Please design the front cover of a floor-standing water tank, 20 a year. It hides the steel frame and keeps splashes off the pipes and wiring, and it has to come off for service.

Take x from the middle of the front and heights from the floor. The casing's outer faces are at x = ±1,000, and the cover reaches from 40 to 798 high. The frame's front face lies 1.2 mm behind the casing's front face.

M5 threads wait in the frame at x = ±330, heights 65 and 773. Two more are in its right end, 26.2 mm behind the casing's front face, at heights 139 and 699. The right end cover starts 111.5 mm behind the front face. The left end cover fits behind this one. The wiring inside carries up to 400 V, so the cover must be earthed. The earth lead ends in an M6 ring behind the front, at x = 760, height 200.

The frame is welded, so its length varies by a millimetre or two. The only load is a knock or a knee.

A cover folded round both ends would have to match the frame's length, and a welded frame does not hold that closely. So I fold one corner only. The sheet hooks round the right end and simply runs out at the left.

It is 1.2 mm DC01, laser-cut, folded once and powder-coated against splashes. The front is 2,000 x 758 mm. The return is 110 mm, which leaves a 1.5 mm seam to the end cover. The inside bend radius equals the sheet thickness.

Six holes take the M5 screws, four in front and two in the return. At 6.5 mm they give 0.75 mm of play all round for scatter in the frame. Nothing is welded on to make the shape, so one blank and one fold finish the form. The earth lead still needs an M6 x 10 weld stud, which the program does not draw. It must go on the inside at x = 760, height 200, before coating, with its thread and seat masked, because paint under the screws makes them a poor earth.

The part in CadQuery (millimetres):

```python
"""Front panel. x runs from the middle of the front, y backward from its outer face, and z = 0 is at mid-height, 419 above the floor."""

import cadquery as cq

LENGTH, WIDTH, RIM, SKIRT = 2000, 1400, 800, 40
PANEL_T = 1.2
PANEL_RETURN = 110
PANEL_HOLE = 6.5
LINER_T = 2
FRAME_TOP = RIM - LINER_T
PANEL_H, PANEL_Z = FRAME_TOP - SKIRT, (FRAME_TOP + SKIRT) / 2
FRAME_Y = WIDTH / 2 - PANEL_T - 25
SILL_Z, TOP_Z = SKIRT + 25, FRAME_TOP - 25
PANEL_SCREW_X = (-330, 330)
RETURN_SCREW_Z = (-280, 280)


def long_panel():
    """A long side, folded round one corner only, so that it goes on whatever length the welded base has."""
    heel = LENGTH / 2
    sheet = (
        cq.Workplane("XY")
        .moveTo(-heel, 0)
        .lineTo(heel - 2 * PANEL_T, 0)
        .tangentArcPoint((heel, 2 * PANEL_T), relative=False)
        .lineTo(heel, PANEL_RETURN)
        .lineTo(heel - PANEL_T, PANEL_RETURN)
        .lineTo(heel - PANEL_T, 2 * PANEL_T)
        .tangentArcPoint((heel - 2 * PANEL_T, PANEL_T), relative=False)
        .lineTo(-heel, PANEL_T)
        .close()
        .extrude(PANEL_H / 2, both=True)
    )
    front_holes = (
        cq.Workplane("XZ")
        .pushPoints([(x, z - PANEL_Z) for x in PANEL_SCREW_X for z in (SILL_Z, TOP_Z)])
        .circle(PANEL_HOLE / 2)
        .extrude(-PANEL_T)
    )
    return_holes = (
        cq.Workplane("YZ", origin=(heel, 0, 0))
        .pushPoints([(WIDTH / 2 - FRAME_Y, z) for z in RETURN_SCREW_Z])
        .circle(PANEL_HOLE / 2)
        .extrude(-PANEL_T)
    )
    return sheet.cut(front_holes).cut(return_holes)


result = long_panel()
```
